Each of the four wheels of a small remote-controlled car is pressed by its builder on to a 2 mm axle, knurled to 2.1 mm, whose end stands 11 mm outside the frame's side wall; the wheel must stop by itself 0.5 mm from that wall and may reach 28 mm out from it. A gear 28.5 mm across on the same axle has to stay at least 5 mm off the floor, and a trim cap 26 mm across sits in the outer side, its underside 4.2 mm beyond the axle's end, with three legs 3 mm wide, 120° apart, that hook 1.4 mm further in at 13.45 mm radius. The floor pushes up with as much as 58 N when a hand leans on one side of the car, the wheels run on indoor floors, and 80,000 are needed a year.

At 41 mm diameter the gear clears the floor by 6.25 mm. I mould the wheel in one piece of PP, tough enough to be pressed over a knurl without cracking. It grips less than rubber, but needs no tyre.

The blind bore guides the axle at 2.1 mm, then grips it at 1.95 mm over the last 3 mm, and its floor is the stop. The boss reaches 2.5 mm past the tread, so only the boss can rub on the frame. Six 0.8 mm ribs and a 1.2 mm web carry the floor load from the tread to the boss.

The tread has two staggered rows of 25 lugs with a finely ribbed band between them. The band stands highest and is what touches a flat floor. The mould parts at the band's inner edge, so each row of lugs draws its own way without a slide. Three windows in the web let the cap's legs through.

The part in build123d (millimetres):

```python
"""Wheel. One hard moulding: lugged tread, dished web, six ribs and the axle boss.

z runs outward along the axle from the tread's inner edge, which lies 3 mm outside the frame's side wall.
"""

import math
from build123d import *

DRAFT = 0.6  # degrees, on moulded walls; bores and low walls go without
LEAN = math.tan(math.radians(DRAFT))
LOW = (Align.CENTER, Align.CENTER, Align.MIN)
HIGH = (Align.CENTER, Align.CENTER, Align.MAX)
FRAME_W = 78
WHEEL_D, WHEEL_W = 41, 17
BAND_FROM, BAND_TO, BAND_RIBS, BAND_RIB_H = 6.5, 10, 100, 0.45
LUGS, LUG_W, LUG_H = 25, 2.6, 0.75
PIT_D, PIT_DEPTH, PIT_R = 1.1, 0.5, 17.5  # in the outer end of each lug of the outer row
EDGE_R, HOLLOW_R, SHOULDER_AT, SIDEWALL_R, WHEEL_WALL = 19, 18.2, 14.6, 16.6, 1.2
WEB_AT = 11
WHEEL_RIBS, WHEEL_RIB_T, WHEEL_RIB_FROM = 6, 0.8, 1.5
BOSS_D, BOSS_OUT, BORE_FLOOR, BOSS_CORE_D = 5, 2.5, 2.2, 2.6
WHEEL_BORE, GRIP_L, GUIDE_D, GUIDE_L = 1.95, 3, 2.1, 4  # it slides on to the last 3 mm, which take about 90 N
CAP_D = 26
CAP_PLAY = 0.1
LEGS = 3
LEG_W = 3
BAND_R = WHEEL_D / 2 - BAND_RIB_H
SEAT_R = CAP_D / 2 + CAP_PLAY
CAP_FLOOR = WEB_AT + WHEEL_WALL
LEG_R = CAP_D / 2 + 0.05
AXLE_D = 2
AXLE_L = 100
AXLE_CHAMFER = 0.3
END_PLAY = 1  # 0.5 to 1.5 with frame, axle and both bores at their limits
WHEEL_X = FRAME_W / 2 + END_PLAY / 2 + BOSS_OUT
BORE_TO = AXLE_L / 2 - WHEEL_X


def polar(radius, degrees):
    return radius * math.cos(math.radians(degrees)), radius * math.sin(math.radians(degrees))


def turned(points):
    """A body of revolution about z, from (radius, height) corners."""
    with BuildPart() as body:
        with BuildSketch(Plane.XZ):
            Polygon(*points, align=None)
        revolve(axis=Axis.Z)
    return body.part


def radial_block(rows):
    """A lug or rib on +x, through rows of (height, inner radius, outer radius, width)."""
    with BuildPart() as block:
        for z, inner, outer, width in rows:
            with BuildSketch(Plane.XY.offset(z)):
                with Locations(((inner + outer) / 2, 0)):
                    Rectangle(outer - inner, width)
        loft(ruled=True)
    return block.part


def wheel_windows():
    """Openings in the web, through which the cap's legs snap."""
    with BuildPart() as windows:
        with BuildSketch(Plane.XY.offset(WEB_AT)):
            with PolarLocations(LEG_R - 1, LEGS):
                Rectangle(3, LEG_W + 0.3)
            Circle(SEAT_R, mode=Mode.INTERSECT)
        extrude(amount=WHEEL_WALL)
    return windows.part


def wheel_hollow():
    """The open side of the wheel, before boss and ribs stand in it."""
    roof, sleeve = WHEEL_W - WHEEL_WALL - 0.3, SEAT_R + WHEEL_WALL
    return [(HOLLOW_R, 0), (HOLLOW_R - (roof - 2) * LEAN, roof - 2), (SIDEWALL_R - 0.3, roof), (sleeve + 0.1, roof), (sleeve, WEB_AT), (0, WEB_AT)]


def wheel_lugs():
    """Two staggered rows."""
    root, crown = HOLLOW_R + 0.2, BAND_R - 0.1
    outer_lug = radial_block([(BAND_TO, root, crown, LUG_W), (SHOULDER_AT + 0.9, root - 0.8, crown - 0.35, LUG_W - 0.15), (WHEEL_W - 0.2, SIDEWALL_R, EDGE_R - 0.6, LUG_W - 0.5)])
    inner_lug = radial_block([(0, root, EDGE_R + 0.15, LUG_W - 0.2), (BAND_FROM, root, crown, LUG_W)])
    return [*PolarLocations(0, LUGS) * outer_lug, *PolarLocations(0, LUGS, start_angle=180 / LUGS) * inner_lug]


def wheel_band():
    """The finely ribbed ring in the middle of the tread."""
    step = 360 / BAND_RIBS
    rib = ((BAND_R, -0.36), (WHEEL_D / 2, -0.2), (WHEEL_D / 2, 0.2), (BAND_R, 0.36))  # radius, and share of the pitch
    with BuildPart() as band:
        for z in (BAND_FROM, BAND_TO):
            drawn = (z - BAND_FROM) * LEAN
            corners = [(*polar(r - drawn, (k + share - math.copysign(drawn, share)) * step), z) for k in range(BAND_RIBS) for r, share in rib]
            add(Face(Wire.make_polygon(corners)))
        loft(ruled=True)
        Cylinder(HOLLOW_R + 0.5, WHEEL_W, align=LOW, mode=Mode.SUBTRACT)
    return band.part


groove_r = BAND_R - LUG_H
with BuildPart() as wheel:
    with BuildSketch(Plane.XZ):
        with BuildLine():
            Polyline((0, CAP_FLOOR), *wheel_hollow()[::-1], (EDGE_R - 0.1, 0), (groove_r, BAND_FROM), (groove_r, BAND_TO), (EDGE_R, SHOULDER_AT))
            ThreePointArc((EDGE_R, SHOULDER_AT), (EDGE_R - 0.6, WHEEL_W - 1.1), (SIDEWALL_R + 0.5, WHEEL_W - 0.4))
            Polyline((SIDEWALL_R + 0.5, WHEEL_W - 0.4), (SIDEWALL_R + 0.2, WHEEL_W), (SIDEWALL_R - 0.4, WHEEL_W), (SIDEWALL_R - 0.7, WHEEL_W - 0.25),
                     (SEAT_R + 0.45, WHEEL_W - 0.3), (SEAT_R + 0.05, WHEEL_W - 0.7), (SEAT_R, CAP_FLOOR), (0, CAP_FLOOR))
        make_face()
    revolve(axis=Axis.Z)

    # Boss and ribs
    add(turned([(0, -BOSS_OUT), (BOSS_D / 2 - 0.2, -BOSS_OUT), (BOSS_D / 2, WEB_AT), (0, WEB_AT)]))
    with BuildPart(mode=Mode.PRIVATE) as rib:
        add(radial_block([(WHEEL_RIB_FROM, 0, WHEEL_D, WHEEL_RIB_T), (WHEEL_W, 0, WHEEL_D, WHEEL_RIB_T + 2 * (WHEEL_W - WHEEL_RIB_FROM) * LEAN)]))
        add(turned([(1.5, 0), (HOLLOW_R + 0.2, 0), (HOLLOW_R + 0.2, SHOULDER_AT - 1), (SIDEWALL_R, WHEEL_W - 1.1), (SEAT_R + 0.6, WHEEL_W - 1.1),
                    (SEAT_R + 0.6, WEB_AT + 0.5), (1.5, WEB_AT + 0.5)]), mode=Mode.INTERSECT)
    with PolarLocations(0, WHEEL_RIBS, start_angle=180 / WHEEL_RIBS):
        add(rib.part)

    # Blind bore: mouth, guide, grip, and a floor that takes the axle's whole end
    grip_at, floor_r, floor_top = BORE_TO - GRIP_L, AXLE_D / 2 - AXLE_CHAMFER, BORE_TO + BORE_FLOOR
    add(turned([(0, -BOSS_OUT), (AXLE_D / 2 + 0.4, -BOSS_OUT), (AXLE_D / 2 + 0.35, grip_at - GUIDE_L - 0.5), (GUIDE_D / 2, grip_at - GUIDE_L),
                (GUIDE_D / 2, grip_at - 0.3), (WHEEL_BORE / 2, grip_at), (WHEEL_BORE / 2, BORE_TO + floor_r - WHEEL_BORE / 2), (floor_r, BORE_TO), (0, BORE_TO)]),
        mode=Mode.SUBTRACT)
    add(turned([(0, floor_top), (BOSS_CORE_D / 2 - 0.1, floor_top), (BOSS_CORE_D / 2, CAP_FLOOR), (0, CAP_FLOOR)]), mode=Mode.SUBTRACT)
    add(wheel_windows(), mode=Mode.SUBTRACT)
    add(wheel_lugs())
    add(wheel_band())
    with Locations((0, 0, WHEEL_W - 0.2)):
        with PolarLocations(PIT_R, LUGS):
            Cone(PIT_D / 2 - 0.25, PIT_D / 2, PIT_DEPTH, align=HIGH, mode=Mode.SUBTRACT)

result = wheel.part
```
